One person must be able to lift a scroll pump by a single handle. The pump weighs 190 N, and the hand pulls 90 mm from the inlet's axis, toward the motor. Use that axis as the datum, with heights from the flat pad round the inlet. The pad is aluminium and ends 28 mm from the axis on the motor's side; two M5 threads are free, 19 mm toward the motor and 28 to either side. The inlet fitting has a 34 mm collar on the pad. A clamp above it reaches 27.5 mm toward the motor and must still open. Past the pad the motor's cover lies 3 to 7 mm below pad level. A gloved hand should fit under the grip. Indoor use; 500 a year.

The hand pulls 90 mm from the axis, but the only threads are 19 mm from it, so the handle is a cantilever. I cut it from 5 mm S355MC, bend it and nickel plate it. It must be this cold-forming grade: ordinary S355 can crack at bends this tight.

The foot is 72 mm wide, to reach both screws, with a 36 mm round notch for the fitting's collar. It then narrows to a 25 mm strip. That is the weakest place: 190 N x 60 mm over 25 x 5²/6 = 104 mm³ gives 109 MPa, a third of yield. The foot's end bears on the pad 6 mm from the axis, so the two M5 screws share 190 x 84/13 = 1.2 kN. They are countersunk.

The post rises 44 mm from the axis, 14 mm clear of the clamp. The grip's underside is 27 mm above the pad, so 30 mm or more above the cover, and it runs about 95 mm past the post. Its end turns down to stop the hand slipping off. Inside bend radii are one thickness.

CAD program (CadQuery, mm):

```python
"""Handle. Origin on the inlet's axis; the grip runs toward -y."""

import math

import cadquery as cq

CLEAR = {3: 3.4, 4: 4.5, 5: 5.5, 6: 6.6, 8: 9}
HANDLE_W, HANDLE_T, HANDLE_H, HANDLE_L, HANDLE_POST = 25, 5, 32, 144, 44
HANDLE_SCREWS = [(x, -19) for x in (-28, 28)]


def countersunk(body, points, d, top):
    """ISO 10642 seat, through to z = 0."""
    return (
        body.copyWorkplane(cq.Workplane("XY", origin=(0, 0, top)))
        .pushPoints(points)
        .cskHole(CLEAR[d], 2 * 1.12 * d, 90)
    )


t, post = HANDLE_T, -HANDLE_POST

# Side profile: foot, post and grip, with the grip's end bent down
bend = math.atan2(9 - t / 2, 20)
miter = t / 2 * math.tan(bend / 2)
dy, dz = t / 2 * math.sin(bend), t / 2 * math.cos(bend)
foot_out, foot_in = (post - t / 2, 0), (post + t / 2, t)
top_out, top_in = (post + t / 2, HANDLE_H), (post - t / 2, HANDLE_H - t)
bend_out = (20 - HANDLE_L - miter, HANDLE_H)
bend_in = (20 - HANDLE_L + miter, HANDLE_H - t)

handle = (
    cq.Workplane("YZ")
    .polyline([
        (-6, 0),
        foot_out,
        top_in,
        bend_in,
        (-HANDLE_L + dy, HANDLE_H - 9 - dz),
        (-HANDLE_L - dy, HANDLE_H - 9 + dz),
        bend_out,
        top_out,
        foot_in,
        (-6, t),
    ])
    .close()
    .extrude(36, both=True)
)
for radius, corners in (
    (2 * t, (foot_out, top_out, bend_out)),
    (t, (foot_in, top_in, bend_in)),
):
    for y, z in corners:
        handle = handle.edges(cq.selectors.NearestToPointSelector((0, y, z))).fillet(radius)

# Plan outline, cleared around the inlet
plan = (
    cq.Workplane("XY")
    .polyline([
        (-36, 0),
        (-36, -26),
        (-HANDLE_W / 2, -30),
        (-HANDLE_W / 2, -160),
        (HANDLE_W / 2, -160),
        (HANDLE_W / 2, -30),
        (36, -26),
        (36, 0),
    ])
    .close()
    .extrude(HANDLE_H)
    .cut(cq.Workplane("XY").circle(18).extrude(HANDLE_H))
)
handle = handle.intersect(plan)

handle = countersunk(handle, HANDLE_SCREWS, 5, t)

result = handle
```
